A ball-shaped robot rights itself after a knock, provided enough weight lies low and forward. This part supplies it: at least 23 g. Coordinates in mm from the floor under the ball's centre, face to -y.

- It hangs under a plastic deck whose underside is 20.5 up. The deck has two 2.3 holes at (0, -27.8) and (0, -23), reached from above.
- A circuit board lies below, its top at 12.3.
- Two round posts run from the deck to that board at (±6.5, -22.4), 4.6 across at the board and 4.8 at the deck.
- Track frames stand at x ±11.4, a sensor board ahead at y -31.7 and ribs behind at y -6.1.
- It must stay put in falls of 0.5 m and not rust indoors.
- 100,000 a year, at little cost.

The room is about 23 x 26 x 8 mm, so the part needs a dense, cheap metal. Pressed and sintered iron powder gives about 6.9 g/cm³, and a plain block of one section comes out of the die in one stroke.

I fill the space: 21.8 x 24.4 x 7.8 mm with 1.5 mm corners. That leaves 0.5 mm to the frames and the sensor board, 0.7 mm to the ribs and 0.4 mm to the circuit board. Less its holes it holds 3.75 cm³, so it weighs 26 g.

Two 5.2 mm holes let the posts through with 0.2 mm to spare at the deck; the die's rods form them. The two screw holes are too slender for that. They are drilled and tapped M2 right through, so that machine screws pull the block flat against the deck. It is blackened against rust.

The model, in build123d:

```python
"""Ballast."""

from build123d import *

SIDES = (1, -1)
BELT_R = 9.2
HOOD_R = (10.1, 11.3)
DECK_Z = BELT_R + HOOD_R[1]
BALLAST_W, BALLAST_Y, BALLAST_Z, BALLAST_HOLE_D, BALLAST_SCREWS = 21.8, (-31.2, -6.8), 12.7, 5.2, ((0, -27.8), (0, -23))  # low and forward: it rights the robot
BASE_SCREWS = [(s * 6.5, -22.4) for s in SIDES]
CUT = Mode.SUBTRACT

with BuildPart() as ballast:
    with BuildSketch(Plane.XY.offset(BALLAST_Z)):
        with Locations((0, sum(BALLAST_Y) / 2)):
            RectangleRounded(BALLAST_W, BALLAST_Y[1] - BALLAST_Y[0], 1.5)
        with Locations(*BASE_SCREWS):
            Circle(BALLAST_HOLE_D / 2, mode=CUT)
        with Locations(*BALLAST_SCREWS):
            Circle(1, mode=CUT)  # tapped M2
    extrude(amount=DECK_Z - BALLAST_Z)

result = ballast.part
```
